Design the fixed metal part of a small brushless motor for a racing drone. It joins the bearings and the wound core to the arm. Heights are from the arm's top face, on the motor axis.

- Four M3 screws come up through the arm on a 16 mm circle, at 45° to the arm, and reach a height of 3 mm.
- Two bearings, 4 x 9 x 4 mm: the lower one's underside at 2.2 mm, the upper one's top at 12.2 mm. Thrust of 13 N pulls the lower one up.
- Below the lower bearing a cup 8.4 mm across turns with the shaft.
- The core has a 10.64 mm bore and stands from 5.2 to 12.2 mm. Its coils reach down to 3.5 mm; its underside is bare to 12.5 mm diameter.
- Three leads leave toward the craft's centre in a shrink sleeve that starts 10.4 mm from the axis. A pull must not reach the winding.
- Cooling air should pass. 1,200 a year.

Both bearings must share one axis, so tube and seats are turned in one chucking; the feet are then milled. Aluminium 7075-T6 is light and strong enough for a 0.8 mm tube wall and 3 mm of M3 thread. It is anodised for outdoor use.

Between the seats a step of 8 mm bore is left, 2 mm thick. The lower bearing pushes up against it, so thrust ends in solid metal and not in a press fit. The lower seat runs on to the arm at nearly 9 mm, which gives the turning cup 0.3 mm all round.

The 10.6 mm tube takes the core with room for epoxy, and a 12.2 mm boss sets its height. The feet are 3 mm high, 0.5 mm below the coils, and waisted between the screws to let air in.

A tab 6 mm wide and 0.9 mm thick reaches 15.4 mm from the axis. The sleeve shrinks over 5 mm of it and takes any pull. The winding's tails come down through a slot at its root.

CAD program (build123d, mm):

```python
"""Motor base."""

import math
from build123d import *

MOTOR_PCD = 16
FOOT_H, FOOT_R, FOOT_WAIST_R, FOOT_WAIST_REACH = 3, 3, 3, 10
TAB_REACH, TAB_W, TAB_T, TAB_CORNER_R, TAB_ROOT_R = 15.4, 6, 0.9, 1, 1.6  # the leads run under this tab of the base, and the sleeve binds them to it
LEAD_SLOT_REACH, LEAD_SLOT = 7.7, (5.8, 3)  # the winding's tails come down through it
BOSS_D, TUBE_D, STEP_D = 12.2, 10.6, 8
BEARING_D = 9
BEARING_W = 4
BEARING_PRESS = 0.01
BEARING_SEAT_D = BEARING_D - BEARING_PRESS
LOWER_BEARING_Z = 2.2
STATOR_H = 7
STATOR_Z = 5.2
STATOR_TOP = STATOR_Z + STATOR_H
UPPER_BEARING_Z = STATOR_TOP - BEARING_W
LEAD_IN = 0.3
FLOOR = (Align.CENTER, Align.CENTER, Align.MIN)


def polar(reach, angle, x=0):
    return x + reach * math.cos(math.radians(angle)), reach * math.sin(math.radians(angle))


def mirrored(corners):
    """The other side of an outline that is symmetric about X."""
    return [(x, -y, r) for x, y, r in reversed(corners)]


def turned(corners, count):
    """The corners repeated round the origin."""
    return [(*polar(math.hypot(x, y), math.degrees(math.atan2(y, x)) + 360 * k / count), r) for k in range(count) for x, y, r in corners]


def outline(corners):
    """A face bounded by arcs (x, y, radius) and their common tangents, anticlockwise. A hollow arc has a negative radius, a sharp corner none."""
    sides = []
    for (x0, y0, r0), (x1, y1, r1) in zip(corners, corners[1:] + corners[:1]):
        heading = math.atan2(y1 - y0, x1 - x0) + math.asin((r0 - r1) / math.hypot(x1 - x0, y1 - y0))
        out = Vector(math.sin(heading), -math.cos(heading))
        sides.append((Vector(x0, y0) + out * r0, Vector(x1, y1) + out * r1))
    edges = []
    for (start, end), (after, _) in zip(sides, sides[1:] + sides[:1]):
        edges.append(Edge.make_line(start, end))
        if (after - end).length > 1e-6:
            edges.append(Edge.make_tangent_arc(end, end - start, after))
    return Face(Wire(edges))


def section(points):
    """Half the section of a turned piece, from (diameter, z) points."""
    return Face(Wire.make_polygon([(d / 2, 0, z) for d, z in points]))


def feet_corners():
    return turned([(*polar(MOTOR_PCD / 2, 45), FOOT_R), (0, FOOT_WAIST_REACH, -FOOT_WAIST_R)], 4)


def tabbed_corners(root_r=TAB_ROOT_R):
    """The feet with the lead tab in place of the waist on -X."""
    feet, (foot, _), root_y = feet_corners(), polar(MOTOR_PCD / 2, 45), TAB_W / 2 + root_r
    root_x = foot + math.sqrt((FOOT_R + root_r) ** 2 - (foot - root_y) ** 2) + 0.1
    side = [(-root_x, root_y, -root_r), (TAB_CORNER_R - TAB_REACH, TAB_W / 2 - TAB_CORNER_R, TAB_CORNER_R)]
    return [*feet[:3], *side, *mirrored(side), *feet[4:]]


step_from, mouth_d = LOWER_BEARING_Z + BEARING_W, BEARING_SEAT_D + 2 * LEAD_IN
with BuildPart() as base:
    with BuildSketch():
        add(outline(feet_corners()))
    extrude(amount=FOOT_H)
    with BuildSketch(Plane.XY.offset(FOOT_H)):
        add(outline(tabbed_corners()))
    extrude(amount=-TAB_T)
    with BuildSketch(), Locations((-LEAD_SLOT_REACH, 0)):
        SlotOverall(*LEAD_SLOT, rotation=90)
    extrude(amount=FOOT_H, mode=Mode.SUBTRACT)
    Cylinder(BOSS_D / 2, STATOR_Z, align=FLOOR)
    Cylinder(TUBE_D / 2, STATOR_TOP, align=FLOOR)
    chamfer(base.edges().sort_by(Axis.Z)[-1], LEAD_IN / 2)
    bore = [(0, 0), (mouth_d, 0), (BEARING_SEAT_D, LEAD_IN), (BEARING_SEAT_D, step_from), (STEP_D, step_from), (STEP_D, UPPER_BEARING_Z), (BEARING_SEAT_D, UPPER_BEARING_Z),
            (BEARING_SEAT_D, STATOR_TOP - LEAD_IN), (mouth_d, STATOR_TOP), (0, STATOR_TOP)]
    revolve(section(bore), Axis.Z, mode=Mode.SUBTRACT)
    with PolarLocations(MOTOR_PCD / 2, 4, 45):
        Cylinder(3 / 2, FOOT_H, align=FLOOR, mode=Mode.SUBTRACT)  # M3

result = base.part
```
